This case encloses the belt between a leg's axis and the motor beside it, and is part of the leg's load path (8 kN at work, up to 25 kN if the motor stalls). Datum: leg axis, lower face z = 0, x towards the motor.

- Below: ring of 110 mm with a centring lip, 83.96 mm, 2 mm high.
- Above, at z = 22: plate with an 83.96 mm boss, 5.9 mm deep; M4 threads at (105, ±24); 4 mm dowel at (68, −23), 5 mm long.
- Fifteen M4 screws pass through on a 101 mm circle, every 22.5° except 0°.
- Belt: 24.5 mm across its strands, z = 8 to 14. Motor pulley 26 mm, at x = 105 ±1; its shaft ends at z = 4.
- Four M5 nuts (8 mm flats) under the upper face at (105 ±22.3, ±22.3) slide with the motor and mustn't turn.
- The belt is inspected from below and gauged from the side, where a screw plug M10 × 1 closes the opening.
- 36 a year.

One block of C45, 22 mm thick, is milled from the top, the underside and one side, then painted, with the bore, the joint faces, the pockets, the dowel's hole and the threads masked. A Ø110 ring with an 84 mm bore takes lip and boss; an arm 60 mm wide reaches x = 135.

The belt runs in a channel 30 mm wide, with 2.75 mm on each side. The floor is 3 mm thick, 1 mm below the motor shaft. A Ø36 bay clears the pulley's flange through the whole adjustment.

The nuts lie in pockets 8.2 mm wide, which stop them turning, and 13 mm long, which lets them slide.

For inspection, a window 55 × 30 mm opens the floor below the motor pulley, with a 1.35 mm step for a gasket and four M3 threads for a cover. A port at x = 68, threaded M10 × 1 for its plug, admits the gauge. Two M4 screws from below, sunk 12 mm, hold the arm to the plate above.

The model, in OpenSCAD:

```openscad
// Belt case.

$fn = 96;
BIG_FN = 240; // for the housing and the pilot's bore
eps = 0.01;

SMALL_THREAD = 3;
SMALL_PITCH = 0.5;
CLEAR = 4.5;       // for M4
COUNTERBORE = 8;   // for M4
LEAD_IN = 0.5;
GASKET_W = 3;
GASKET_ROOM = 1.35;
LEG_PIN_H = 27;
NOTCH_DEPTH = 2;
FORK_FACE = LEG_PIN_H - NOTCH_DEPTH;
HOUSING_D = 110;
RING_PCD = 101;
RING_SCREWS = 16;
FOOT_Z = FORK_FACE;
FOOT_CUFF_L = 15;
FLANGE_Z = FOOT_Z + FOOT_CUFF_L;
FLANGE_T = 6;
PILOT_D = 84;
CASE_Z = FLANGE_Z + FLANGE_T;
CASE_T = 22;
MOTOR_X = 105;
ARM_W = 60;
ARM_CORNER = 8;
// for the belt; in the bay it passes the motor pulley's flange
CHANNEL_W = 30;
CHANNEL_FLOOR = 3;
BAY_D = 36;
WINDOW_X = 81; // a window under the arm, to inspect the belt and to lift it off the motor's pulley
COVER_T = 2;
COVER_SCREWS = [for (x = [63, 114], y = [23, -23]) [x, y]];
COVER_SCREW_L = 6;
CASE_SCREWS = [[MOTOR_X, 24], [MOTOR_X, -24]];
CASE_GRIP = 10;
CASE_DOWEL = [68, -23];
CASE_DOWEL_D = 4;
CASE_DOWEL_L = 12;
// for the belt's tension gauge
PORT_X = 68;
PORT_Z = 60;
PORT_THREAD = 10;
GEAR_T = 7;
BELT_SLACK = 1; // each way: the motor's pilot and its four screws slide in slots to tighten the belt
MOTOR_NUT_FLATS = 8;
// in the belt case; the nuts slide in them and can't turn
NUT_POCKET_W = MOTOR_NUT_FLATS + 0.2;
NUT_POCKET_L = 13;
NUT_POCKET_DEPTH = 9;
MOTOR_PCD = 63;
LID_GAP = 0.5;

function polar(r, angle) = [r * cos(angle), r * sin(angle)];
function circle_of(diameter, count, start = 0) =
    [for (k = [0 : count - 1]) polar(diameter / 2, start + 360 * k / count)];

RING_SPOTS = circle_of(RING_PCD, RING_SCREWS);
LONG_SPOTS = [for (k = [1 : RING_SCREWS - 1]) RING_SPOTS[k]];
MOTOR_SPOTS = [for (p = circle_of(MOTOR_PCD, 4, 45)) [MOTOR_X + p[0], p[1]]];

// Holes that open at the bottom face.
module holes_from_below(spots, d, depth) {
    for (p = spots)
        translate([p[0], p[1], -eps])
            cylinder(d = d, h = depth + eps);
}

// Holes that open at the top face.
module holes_from_above(spots, d, depth) {
    for (p = spots)
        translate([p[0], p[1], CASE_T - depth])
            cylinder(d = d, h = depth + eps);
}

module through_holes(spots, d) {
    holes_from_below(spots, d, CASE_T + eps);
}

// Blind threads, with the tap drill's hole below them.
module tapped(spots, size, pitch, depth) {
    holes_from_below(spots, size, depth);
    holes_from_below(spots, size - pitch, depth + 3 * pitch);
}

// A slot along x, between the centres of its ends.
module slot(x1, x2, width) {
    hull()
        for (x = [x1, x2])
            translate([x, 0]) circle(d = width);
}

// The ring round the leg, and the arm that carries the motor.
module housing_outline() {
    offset(r = -ARM_CORNER) offset(delta = ARM_CORNER)
        union() {
            circle(d = HOUSING_D, $fn = BIG_FN);
            hull() {
                translate([0, -ARM_W / 2]) square([1, ARM_W]);
                for (side = [-1, 1])
                    translate([MOTOR_X + ARM_W / 2 - ARM_CORNER, side * (ARM_W / 2 - ARM_CORNER)])
                        circle(r = ARM_CORNER);
            }
        }
}

module channel_outline() {
    slot(0, MOTOR_X + BELT_SLACK, CHANNEL_W);
}

module window_outline(grow = 0) {
    slot(WINDOW_X, MOTOR_X + BELT_SLACK, CHANNEL_W + 2 * grow);
}

module motor_screw_slots(length, width) {
    for (p = MOTOR_SPOTS)
        translate(p) slot(-(length - width) / 2, (length - width) / 2, width);
}

module pilot_bore() {
    translate([0, 0, -eps])
        cylinder(d = PILOT_D, h = CASE_T + 2 * eps, $fn = BIG_FN);
    translate([0, 0, -eps])
        cylinder(r1 = PILOT_D / 2 + LEAD_IN + eps, r2 = PILOT_D / 2, h = LEAD_IN + eps, $fn = BIG_FN);
    translate([0, 0, CASE_T - LEAD_IN])
        cylinder(r1 = PILOT_D / 2, r2 = PILOT_D / 2 + LEAD_IN + eps, h = LEAD_IN + eps, $fn = BIG_FN);
}

difference() {
    linear_extrude(CASE_T) housing_outline();
    pilot_bore();
    translate([0, 0, CHANNEL_FLOOR])
        linear_extrude(CASE_T) channel_outline();
    holes_from_above([[MOTOR_X, 0]], BAY_D, CASE_T - CHANNEL_FLOOR);
    translate([0, 0, CASE_T - NUT_POCKET_DEPTH])
        linear_extrude(NUT_POCKET_DEPTH + eps) motor_screw_slots(NUT_POCKET_L, NUT_POCKET_W);
    translate([0, 0, -eps])
        linear_extrude(CHANNEL_FLOOR + 2 * eps) window_outline();
    translate([0, 0, -eps])
        linear_extrude(GASKET_ROOM + eps) window_outline(GASKET_W + LID_GAP);
    tapped(COVER_SCREWS, SMALL_THREAD, SMALL_PITCH, COVER_SCREW_L - COVER_T + 1.5);
    through_holes(LONG_SPOTS, CLEAR);
    through_holes(CASE_SCREWS, CLEAR);
    holes_from_below(CASE_SCREWS, COUNTERBORE, CASE_T - CASE_GRIP);
    holes_from_above([CASE_DOWEL], CASE_DOWEL_D, CASE_DOWEL_L - GEAR_T + 2);
    translate([PORT_X, ARM_W / 2 + eps, PORT_Z - CASE_Z])
        rotate([90, 0, 0])
            cylinder(d = PORT_THREAD, h = ARM_W / 2 + eps);
}
```
